An encoder's glass disc turns in a space between a main board and a metal housing. That space must be closed against dust and stray light, and the light source held in place. Heights run from the board's face toward the housing.

- Board: 64 across, with a 13 mm hole for the disc's shaft, which is 11 across there; this part hangs from it.
- Housing: a step 60.8 across from 12 to 13.5, then a 64 mm plate. It must not be touched.
- Light source: body 5 across and 6 high, with a rim 5.8 across and 1 high on the board; 19 below the axis. It must stand square over the track.
- Disc: 45 across, nearest face at 7.4; its shaft is up to 13.9 across.
- Board connector: 11.8 x 2.2, centred 26.8 below the axis, full height.
- Three posts, 5 across flats, on a 53.6 circle at 90°, 210° and 330°.
- 100 °C; 4,000 a year.

One moulding can close the gap and locate the light source, which saves a separate holder. Black polycarbonate stops stray light and stands 100 °C. The ring shuts the space only at its rim: in the board's hole 1 mm stays open round the shaft, and there only the encoder's gasketed cover keeps dust and light out.

The ring is 13.2 high. It laps the housing's step by 1.2 mm and ends 0.3 short of the plate. At that end it is 61.2 inside, which leaves 0.2 all round the step. The wall is 1.3 to 1.5 mm thick and leans by 0.6° for the mould.

The light source sits in a 9 mm holder, 2.5 thick, with a 5.2 bore and a 6 mm recess for its rim. The holder ends 4.9 mm before the disc.

Two arms, 3.5 wide, join it to the ring. They spread 65° each side of straight down and so pass the connector on both sides. The mould parts on the face that is bonded to the board.

CAD program (build123d, mm):

```python
"""Dust ring. It hangs from the main board and laps over the housing's step: it shuts the disc's room, and holds the emitter over the track.

z runs against the brief's heights: from the ring's free end at the housing, z = 0, to the board's face at z = 13.2. The disc's axis is at x = y = 0, and -y is down.
"""

import math
from build123d import *

DRAFT = 1
ENCODER = 64
RING_LAP = 1.2
RING_IN = 61.2
POST_L = 12
TRACK = (0, -19)
HOLDER, HOLDER_ARM, HOLDER_SPREAD, HOLDER_T = 9, 3.5, 65, 2.5
EMITTER = 5
EMITTER_RIM = 1


def outline(points):
    """A closed sketch through (x, y) or (x, y, corner radius)."""
    with BuildSketch() as sketch:
        Polygon(*[p[:2] for p in points], align=None)
        for x, y, radius in (p for p in points if len(p) == 3):
            fillet(sketch.vertices().sort_by_distance((x, y, 0))[0], radius)
    return sketch.sketch


def section(points):
    """The sketch of a turned shape, through (diameter, z) or (diameter, z, corner radius)."""
    return Plane.XZ * outline([(p[0] / 2, *p[1:]) for p in points])


def narrower(length, draft):
    """What a diameter loses over a drafted length."""
    return 2 * length * math.tan(math.radians(draft))


RING_L = POST_L + RING_LAP

lean = narrower(RING_L, 0.6)
with BuildPart() as ring:
    revolve(section([(RING_IN, 0), (ENCODER - lean, 0), (ENCODER, RING_L), (RING_IN - lean, RING_L)]), Axis.Z)
    with BuildSketch(Plane.XY.offset(RING_L)):
        with Locations(TRACK):
            Circle(HOLDER / 2)
            with PolarLocations(0, 2, -90 - HOLDER_SPREAD, 2 * HOLDER_SPREAD, endpoint=True):  # two arms, astride the stacking connector
                Rectangle(RING_IN / 2, HOLDER_ARM, align=(Align.MIN, Align.CENTER))
        Circle(RING_IN / 2 + 0.5, mode=Mode.INTERSECT)
    extrude(amount=-HOLDER_T, taper=DRAFT)
    with Locations((*TRACK, RING_L)):
        CounterBoreHole(EMITTER / 2 + 0.1, EMITTER / 2 + 0.5, EMITTER_RIM, HOLDER_T)

result = ring.part
```
